Turned by a crank, or by a drill at up to 200 rpm, this roller draws malt into a mill and crushes it against two others. From the middle of its working length, the bushes' thrust faces lie 75.75 mm to either side. The left bush has a 10 mm bore and is 10 long, the right 12 and 12, and the plates end 89.1 mm out. A 37 mm roller turns on an axis 38.6 mm away and must leave a 1.6 mm gap. The crank arm, 12 mm thick with a 12 mm bore, is centred 142.5 mm to the right; an M6 screw in its edge, square to the axis, has to drive the roller and fix the arm's place. With the arm off, a 13 mm chuck grips the same end. Milling takes about 6 N m. In a stall, 150 N acts at 140 mm radius, 195 mm from the middle. It is kept dry, and 3,000 are made a year.

A 1.6 mm gap at 38.6 mm centres makes the roller 37 mm in diameter. It is 151 mm long, 0.5 less than the space between the thrust faces. Body, journal and shaft are one piece of C45, turned from bar against the tailstock's centre. The knurl is the last cut on the lathe, with its points on the 37 mm diameter, and is drawn plain.

Journals are 0.04 mm under their bushes. The right one continues as an 11.96 mm shaft, 75 long, which leaves 61 mm outside the plate for arm or chuck. The stalled crank bends it with 150 N × 107 mm = 16 N m beside the bush, which is 96 MPa, and twists it with 150 N × 140 mm = 21 N m, which is 63 MPa in shear. Together that makes √(96² + 3 × 63²) = 145 MPa, under half of the 305 MPa at which even normalised C45 bar yields.

A flat 50 mm long gives a level face about 6.6 mm wide. In it, 8 mm from the end, is a 6.1 mm pocket, 4 deep. The arm's screw stands in the pocket like a pin, so the drive doesn't rely on a screw tip's friction, and the arm can't slide.

CAD program (CadQuery, mm):

```python
"""Drive roller."""

from math import radians, tan
import cadquery as cq

ROLLER_D, ROLLER_L = 37, 151
PLAY = 0.04
JOURNAL_D, JOURNAL_L = 10, 12
SHAFT_D, SHAFT_L = 12, 75  # fits a 13 mm drill chuck
FLAT_DEPTH, FLAT_L = 1, 50
POCKET_D, POCKET_DEPTH, POCKET_END = 6.1, 4, 8  # in the flat: the arm's screw stands in it, drives like a pin and places the arm
CENTRE_D, EDGE = 4, 0.5  # 60 degree centre holes; chamfers


def roller(left, right, play=PLAY):
    """Along z, about its middle; each journal is (bush bore, length)."""
    (left_d, left_l), (right_d, right_l) = left, right
    left_r, right_r = (left_d - play) / 2, (right_d - play) / 2
    r, half = ROLLER_D / 2, ROLLER_L / 2
    bottom, top = -half - left_l, half + right_l
    centre_depth = CENTRE_D / 2 / tan(radians(30))
    profile = [
        (0, bottom + centre_depth),
        (CENTRE_D / 2, bottom),
        (left_r - EDGE, bottom),
        (left_r, bottom + EDGE),
        (left_r, -half),
        (r - EDGE, -half),
        (r, -half + EDGE),
        (r, half - EDGE),
        (r - EDGE, half),
        (right_r, half),
        (right_r, top - EDGE),
        (right_r - EDGE, top),
        (CENTRE_D / 2, top),
        (0, top - centre_depth),
    ]
    return cq.Workplane("XZ").polyline(profile).close().revolve(360, (0, 0), (0, 1))


flat = cq.Workplane("XY", origin=(0, -SHAFT_D / 2, ROLLER_L / 2 + SHAFT_L - FLAT_L)).box(
    SHAFT_D, FLAT_DEPTH, FLAT_L, centered=(True, False, False)
)
pocket = (
    cq.Workplane("XZ", origin=(0, FLAT_DEPTH - SHAFT_D / 2, ROLLER_L / 2 + SHAFT_L - POCKET_END))
    .circle(POCKET_D / 2)
    .extrude(-POCKET_DEPTH)
)

result = roller((JOURNAL_D, JOURNAL_L), (SHAFT_D, SHAFT_L)).cut(flat).cut(pocket)
```
